Behind a piezo stack we need a small piece that passes its thrust into an aluminium frame. Datum: centre of the stack's rear face, y pointing away from the stack.

The stack is 5 x 5 mm and is bonded to this piece in a vee block, so their sides must be flush. This piece then lies in a milled groove 5.2 mm wide, whose floor is 2.6 mm below the axis; the stack itself lies in a trough 8 mm wide, whose floor is 4 mm below the axis. The groove closes with a full radius of 2.6 mm, its furthest point at y = 2.8. The piece is bedded there in epoxy and must press near the stack's centre line.

Thrust is 300 N at rest and rises to about 400 N when driven in the cold. Temperature runs from -20 to 80 °C. The stage uses two, so 600 a year.

A milled groove ends in a radius, and a square block would touch it only at its two corners. So the back of this piece is round too, at 2.5 mm against the groove's 2.6. It meets the end of the groove on the centre line, and epoxy fills the thin crescent on either side.

The section is the stack's own 5 x 5 mm, flush for the vee block, with 0.1 mm to spare at the groove's sides and floor. The depth of 2.8 mm is the radius plus 0.3 mm of straight side, which gives the vee block a short flat to bear on.

400 N over 25 mm² is 16 MPa, so plain 304 stainless is strong enough without hardening. The outline is milled on the end of a bar, and the piece is sawn off and tumbled.

The part in CadQuery (millimetres):

```python
"""Foot plate."""

import cadquery as cq

LONG_STACK = (5, 36)
FOOT_T = 2.8

side = LONG_STACK[0]
shoulder = FOOT_T - side / 2  # height where the round top begins

plate = (
    cq.Workplane("XY")
    .moveTo(-side / 2, 0)
    .lineTo(side / 2, 0)
    .lineTo(side / 2, shoulder)
    .threePointArc((0, FOOT_T), (-side / 2, shoulder))
    .close()
    .extrude(side / 2, both=True)
)

result = plate
```
